- Job: the beam across one end of a robot vehicle's welded steel frame. It carries a swivel castor near each end.
- Datum: the beam's middle; x along it, z up.
- Two steel rails, 38.1 mm square, butt against one side at x = ±185, flush with it above and below.
- A 3 mm steel plate is welded across the top, from x = -196 to 196.
- Castor pads, 6.35 thick, lie against the underside; the castor axes are at x = ±381. The wheel's contact can swing 25 further out.
- A steel plate closes each end. Its inner face passes x = ±431.2 at mid-height and leans 3° inward toward the top, to suit a sloping cover.
- Load: up to 700 N on one castor, when the floor is uneven.
- Damp greenhouse air; the finished frame is powder-coated.
- 60 a year.

The rails set the height at 38.1 mm, and everything near the beam is welded steel. So I saw it from square S235 tube of that size, with a 2.1 wall.

The worst bending is at the rail's outer face, x = 204. The lever is 381 + 25 - 204 = 202 mm, so 700 N gives 141 N·m. The section modulus is about 3,300 mm³, which makes 43 MPa. S235 yields at 235, and the reserve covers jolts and the welds.

Both ends are sawn at 3°, so the flat end plates sit without a gap. The beam is 862.4 long at mid-height, 2 longer at the bottom and 2 shorter at the top.

Once the end plates are welded on, the tube is nearly closed and hot air could blow through the last weld. A 5.5 mm hole in the middle of the underside lets it out, and later drains the tube.

The model, in build123d:

```python
"""Cross member."""

import math
from build123d import *

UP = (0, 0, 1)
DOWN = (0, 0, -1)
SIDES = (1, -1)
CUT = Mode.SUBTRACT


def sin(degrees):
    return math.sin(math.radians(degrees))


def cos(degrees):
    return math.cos(math.radians(degrees))


def tan(degrees):
    return math.tan(math.radians(degrees))


def spot(x, y, z, way=UP):
    """A place on the work's surface; way points out of the work."""
    return Plane((x, y, z), z_dir=way).location


def under(places, grip):
    return [place * Pos(0, 0, -grip) for place in places]


PLATE_5 = 4.76
PLATE_6 = 6.35
WIDTH = 880
SKIRT_Z = 110
SHELL = 2.8
TUBE, TUBE_WALL, TUBE_R = 38.1, 2.1, 3
CASTOR_H = 108
FRAME_Z = CASTOR_H + PLATE_6
FRAME_MID = FRAME_Z + TUBE / 2
DRAIN, DRAIN_D = [spot(0, 0, -TUBE / 2, DOWN)], 5.5  # vents the tube for welding
POD_DRAFT = 3
POD_SCREW_X = WIDTH / 2 - (FRAME_MID - SKIRT_Z) * tan(POD_DRAFT)
CROSS_HALF = POD_SCREW_X - (SHELL + PLATE_5) / cos(POD_DRAFT)


def drill(places, diameter, depth, start=0, mode=CUT):
    """Plain holes from start to start + depth under each place."""
    with Locations(*under(places, start + depth / 2)):
        Cylinder(diameter / 2, depth, mode=mode)


def square_tube(length):
    with BuildSketch(Plane.YZ) as section:
        RectangleRounded(TUBE, TUBE, TUBE_R)
        RectangleRounded(TUBE - 2 * TUBE_WALL, TUBE - 2 * TUBE_WALL, TUBE_R - TUBE_WALL, mode=CUT)
    extrude(section.sketch, length / 2, both=True)
    drill(DRAIN, DRAIN_D, TUBE_WALL)


with BuildPart() as part:
    square_tube(2 * CROSS_HALF + TUBE)
    for side in SIDES:  # the ends lean inward toward the top, to suit the sloping cover
        split(bisect_by=Plane((side * CROSS_HALF, 0, 0), z_dir=(side * cos(POD_DRAFT), 0, sin(POD_DRAFT))), keep=Keep.BOTTOM)

result = part.part
```
